The tilt reducer of a robot wrist sits in one cheek of the forearm. This part holds it there and carries the outer bearing of its input shaft.

- Datum: the reducer's input face, flush with the cheek; inward is positive.
- Reducer: recess 45 mm across and 3 mm deep; six M3 threads on a 56 mm circle from 0° (forward); an O-ring of 47 mm bore in its face. Its flexing cup begins at 3.3 mm.
- Cheek: six M3 threads on a 70 mm circle, every 60° from 30°.
- Bearing: 688-2RS, 8 × 16 × 5, pushed outward with up to 44 N. Its seals keep the grease from the belt.
- Outside: a 22 mm pulley from −3.5 mm on. Its belt runs rearward, 10.4 mm above and below the axis. A cover's boss, 8.7 mm wide, stands 40.5 mm forward.
- The reducer has no other fixing: 37 N m peak passes through this part.
- Belt side dry, reducer side greased. 1,500 per year.

Between cheek and pulley there are 3.5 mm, so the cap is a 3 mm disc, 77 mm across, turned from 6061-T6.

It passes the torque from one ring of screws to the other. With about 3.9 kN in each M3 and a friction of 0.15, the inner six hold 6 × 3.9 × 0.15 × 28 mm = 98 N m, against 37. The rearmost inner screw stands between the belt's two runs, and the outer ones clear them.

A spigot of 44.98 mm centres the cap in the reducer's recess. It ends at 2.8 mm, 0.5 mm short of the flexing cup. The bearing's seat, 15.99 mm for a light press, runs through spigot and disc, which gives the full 5 mm of width. A 0.8 mm lip with a 14 mm hole takes the outward thrust.

At the front, a flat 35.5 mm from the axis clears the cover's boss.

The part in FreeCAD (millimetres):

```python
"""Bend cap."""

import math
import FreeCAD as App
import Part
from FreeCAD import Vector


def polar(r, angle):
    return r * math.cos(math.radians(angle)), r * math.sin(math.radians(angle))


def ring(pcd, count, start=0):
    return [polar(pcd / 2, start + 360 * k / count) for k in range(count)]


CLEAR = {3: 3.4, 4: 4.5, 5: 5.5, 6: 6.6, 8: 9, 10: 11}
FIT = 0.04  # usual play of a pilot; this spigot has half of it
PRESS = 0.02  # how much smaller a pressed seat usually is than its pin; this bearing's seat takes half of it

BEND_PILOT = (45, 3)  # the recess in the bend reducer's input face
PLATE_T = 3
BEND_CAP_SCREWS = ring(70, 6, 30)
SHAFT_BEARING = (8, 16, 5)
SHAFT_SEAT = SHAFT_BEARING[1] - PRESS / 2
BEND_SPIGOT_H, BEND_CAP_FLAT = BEND_PILOT[1] - 0.2, 35.5  # the flat clears the side cover's front boss
BEND_GEAR_SCREWS = ring(56, 6)

chamfer = 0.3
flange_r = 77 / 2
spigot_r = (BEND_PILOT[0] - FIT / 2) / 2
bore_r = 14 / 2
seat_r = SHAFT_SEAT / 2
seat_z = BEND_SPIGOT_H - SHAFT_BEARING[2]
lip = 0.3 * (seat_z + PLATE_T)  # smaller chamfers on the short bore below the bearing

# (radius, height) corners, up the outside and down the inside
profile = [
    (flange_r - chamfer, -PLATE_T),
    (flange_r, -PLATE_T + chamfer),
    (flange_r, -chamfer),
    (flange_r - chamfer, 0),
    (spigot_r, 0),
    (spigot_r, BEND_SPIGOT_H - chamfer),
    (spigot_r - chamfer, BEND_SPIGOT_H),
    (seat_r + chamfer, BEND_SPIGOT_H),
    (seat_r, BEND_SPIGOT_H - chamfer),
    (seat_r, seat_z),
    (bore_r + lip, seat_z),
    (bore_r, seat_z - lip),
    (bore_r, -PLATE_T + lip),
    (bore_r + lip, -PLATE_T),
]
points = [Vector(r, 0, z) for r, z in profile]
face = Part.Face(Part.makePolygon(points + points[:1]))
cap = face.revolve(Vector(0, 0, 0), Vector(0, 0, 1), 360)

flat = Part.makeBox(50 - BEND_CAP_FLAT, 50, PLATE_T, Vector(BEND_CAP_FLAT, -25, -PLATE_T))
screws = [
    Part.makeCylinder(CLEAR[3] / 2, PLATE_T + 1, Vector(x, y, -PLATE_T))
    for x, y in BEND_CAP_SCREWS + BEND_GEAR_SCREWS
]
cap = cap.cut(flat).cut(Part.makeCompound(screws))

result = cap
Part.show(result)
```
